- Holds a bought gear motor against the flat chest of a small walking robot and fixes the height of its crank shaft.
- Datum: crank axis for heights, robot's centreline for widths, chest face for depth.
- Gearbox: 18.8 mm wide, 22.4 mm deep, lying on the chest; heights −11.2 to 26. On one side a round knob, 4 mm across and 2 mm high, its end chamfered by 0.7 mm, stands at height 11.25, depth 11.2.
- Chest: 2.5 mm thick. Screws of 2.3 mm come from behind at ±12.5, heights 12.3 and 17.3. Holes of 2.0 mm for locating are at ±12.5, height 20.8.
- Room: heights 5 to 26, widths within ±17, as crank discs turn beyond; depth up to 30.
- Load: 0.08 N·m reaction when the motor stalls; knocks from children.
- The front should take the construction set's screws at 5 mm pitch.
- Pupils fit it by hand. 50,000 a year.

The crank's height must not hang on friction, so the piece locates on the knob and in the chest. It is a U of moulded ABS, which is springy enough to snap on and takes tapping screws.

The inside is 19.0 mm wide, 0.2 mm more than the gearbox. A 1.4 mm wall springs about 1.8 mm over the knob, helped by 1 mm chamfers at the feet and the knob's own chamfer, until the knob enters a 4.2 mm hole. That hole is 0.3 mm longer in depth, because the flanges start 0.3 mm clear of the chest. Tightening the screws therefore presses the gearbox down instead of bottoming out.

Two 1.8 mm dowels, 2.2 mm long, reach into the chest's holes. The 2.8 mm flanges have 1.8 mm pilot holes for the four screws. The 2.8 mm bridge carries holes on a 5 mm grid for other builds. Both walls also have a window, formed by slides like the knob's hole.

The part in FreeCAD (millimetres):

```python
"""Motor clamp. A U over the gearbox; z points out of the chest, y up. The origin lies on the chest face, 14.8 above the crank axis."""

import math
import FreeCAD as App
import Part
from FreeCAD import Vector

PITCH = 5  # of all rows of holes
SHAFT_CHAMFER = 0.3
PILOT_HOLE = 1.8
CLEAR_HOLE = 2.5
DRAFT = 0.6
SLOPE = math.tan(math.radians(DRAFT))
LEAD_IN = 0.25  # chamfer at the mouth of a bore
BOX_W = 22.4
BOX_T = 18.8
KNOB_D = 4
MODULE = 0.5
CROWN_PINION, LOOSE_WHEEL = (9, 0.25), (36, -0.25)
GEAR_PIN_X = MODULE * (CROWN_PINION[0] + LOOSE_WHEEL[0]) / 2
CLAMP_Z, CLAMP_H, CLAMP_WALL, CLAMP_FRONT, CLAMP_FLANGE, CLAMP_W = 14.8, 15, 1.4, 2.8, 2.8, 30
CLAMP_INSIDE = BOX_T + 0.2
CLAMP_DRAW = 0.3  # gap under the flanges that the screws draw on
CLAMP_SCREW_Y = 2.5 * PITCH
CLAMP_WINDOW_L, CLAMP_WINDOW_H, CLAMP_WINDOW_AT, CLAMP_WINDOW_R = 10.8, 3.4, 3, 1.2
CLAMP_KNOB_FIT, CLAMP_LEAD_IN = 0.2, 1  # a hole in the wall springs over the TT knob and sets the crank's height
CLAMP_BLEND_R, CLAMP_RIM_R = 1, 0.4
DOWEL_D = 1.8
DOWEL_L = 2.2
DOWEL_AT = 6
CLAMP_SINK_D, CLAMP_SINK = 4, 0.8
CLAMP_NOTCH_W, CLAMP_NOTCH_H = 3.5, 1.7
CLAMP_SCREWS = [(s * CLAMP_SCREW_Y, CLAMP_Z + k * PITCH / 2) for s in (-1, 1) for k in (-1, 1)]
CLAMP_DOWELS = [(s * CLAMP_SCREW_Y, CLAMP_Z + DOWEL_AT) for s in (-1, 1)]


def rounded_rectangle(width, height, radius, z):
    x, y = width / 2 - radius, height / 2 - radius
    centres = [(x, y), (-x, y), (-x, -y), (x, -y)]
    arcs = [
        Part.makeCircle(radius, Vector(cx, cy, z), Vector(0, 0, 1), 90 * i, 90 * i + 90)
        for i, (cx, cy) in enumerate(centres)
    ]
    edges = []
    for i, arc in enumerate(arcs):
        last = arcs[i - 1]
        edges += [Part.makeLine(last.valueAt(last.LastParameter), arc.valueAt(arc.FirstParameter)), arc]
    return Part.Wire(edges)


def edges_along_y(shape, *corners):
    middles = [Vector(s * x, 0, z) for x, z in corners for s in (-1, 1)]
    return [e for e in shape.Edges if any(e.CenterOfMass.distanceToPoint(m) < 1e-3 for m in middles)]


top, inner, outer = BOX_W + CLAMP_FRONT, CLAMP_INSIDE / 2, CLAMP_INSIDE / 2 + CLAMP_WALL
seat, lean = CLAMP_DRAW + CLAMP_FLANGE, BOX_W * SLOPE
half = [(inner, BOX_W), (inner + lean, CLAMP_DRAW), (CLAMP_W / 2, CLAMP_DRAW), (CLAMP_W / 2, seat), (outer + lean, seat), (outer, top)]
foot, root, shoulder = half[1], half[4], half[5]

outline = half + [(-x, z) for x, z in reversed(half)]
section = Part.makePolygon([Vector(x, -CLAMP_H / 2, z) for x, z in outline + outline[:1]])
clamp = Part.Face(section).extrude(Vector(0, CLAMP_H, 0))
clamp = clamp.makeChamfer(CLAMP_LEAD_IN, edges_along_y(clamp, foot))
clamp = clamp.makeFillet(CLAMP_BLEND_R, edges_along_y(clamp, root, shoulder))

shrink = top * SLOPE
drafted = Part.makeLoft(
    [
        rounded_rectangle(CLAMP_W + 1, CLAMP_H, 1.5, CLAMP_DRAW),
        rounded_rectangle(CLAMP_W + 1 - 2 * shrink, CLAMP_H - 2 * shrink, 1.5 - shrink, CLAMP_DRAW + top),
    ],
    True,
    True,
)
clamp = clamp.common(drafted).removeSplitter()
rim = [e for e in clamp.Edges if abs(e.CenterOfMass.z - top) < 1e-3 and abs(e.CenterOfMass.x) < 1e-3]
clamp = clamp.makeFillet(CLAMP_RIM_R, rim)

notch = Part.Face(rounded_rectangle(2 * CLAMP_NOTCH_W, 2 * CLAMP_NOTCH_H, 1, top - CLAMP_FRONT / 2))
notch = notch.extrude(Vector(0, 0, CLAMP_FRONT))
clamp = clamp.cut([notch.translated(Vector(i * outer, j * CLAMP_H / 2, 0)) for i in (-1, 1) for j in (-1, 1)])

holes = []
for x in (-1.5 * PITCH, -PITCH / 2, PITCH / 2, 1.5 * PITCH):
    for y in (-PITCH / 2, PITCH / 2):
        holes.append(Part.makeCylinder(CLEAR_HOLE / 2, CLAMP_FRONT, Vector(x, y, BOX_W)))
        holes.append(Part.makeCylinder(CLAMP_SINK_D / 2, CLAMP_SINK, Vector(x, y, top - CLAMP_SINK)))
for x in (-PITCH, 0, PITCH):
    for y in (-PITCH, 0, PITCH):
        holes.append(Part.makeCylinder(PILOT_HOLE / 2, CLAMP_FRONT, Vector(x, y, BOX_W)))
for x, y in CLAMP_SCREWS:
    mouth = Vector(x, y - CLAMP_Z, CLAMP_DRAW)
    holes.append(Part.makeCylinder(PILOT_HOLE / 2, CLAMP_FLANGE + CLAMP_BLEND_R, mouth))
    holes.append(Part.makeCone(PILOT_HOLE / 2 + LEAD_IN, PILOT_HOLE / 2, LEAD_IN, mouth))
clamp = clamp.cut(holes)

dowels = []
for x, y in CLAMP_DOWELS:
    dowel = Part.makeCylinder(DOWEL_D / 2, DOWEL_L, Vector(x, y - CLAMP_Z, CLAMP_DRAW - DOWEL_L))
    tip = [e for e in dowel.Edges if abs(e.CenterOfMass.z - (CLAMP_DRAW - DOWEL_L)) < 1e-3]
    dowels.append(dowel.makeChamfer(SHAFT_CHAMFER, tip))
clamp = clamp.fuse(dowels).removeSplitter()

window = Part.makeBox(
    2 * CLAMP_W, CLAMP_WINDOW_H, CLAMP_WINDOW_L, Vector(-CLAMP_W, CLAMP_WINDOW_AT - CLAMP_WINDOW_H / 2, seat)
)
window = window.makeFillet(CLAMP_WINDOW_R, [
    e for e in window.Edges
    if abs(e.CenterOfMass.z - (seat + CLAMP_WINDOW_L)) < 1e-3 and abs(e.CenterOfMass.x) < 1e-3
])

knob_y, knob_r = GEAR_PIN_X - CLAMP_Z, (KNOB_D + CLAMP_KNOB_FIT) / 2
low, high = BOX_W / 2 - CLAMP_DRAW / 2, BOX_W / 2 + CLAMP_DRAW / 2
a, b = Vector(-CLAMP_W, knob_y + knob_r, low), Vector(-CLAMP_W, knob_y + knob_r, high)
c, d = Vector(-CLAMP_W, knob_y - knob_r, high), Vector(-CLAMP_W, knob_y - knob_r, low)
slot = Part.Wire([
    Part.makeLine(a, b),
    Part.Arc(b, Vector(-CLAMP_W, knob_y, high + knob_r), c).toShape(),
    Part.makeLine(c, d),
    Part.Arc(d, Vector(-CLAMP_W, knob_y, low - knob_r), a).toShape(),
])
knob_hole = Part.Face(slot).extrude(Vector(2 * CLAMP_W, 0, 0))
clamp = clamp.cut([window, knob_hole]).removeSplitter()

result = clamp
Part.show(result)
```
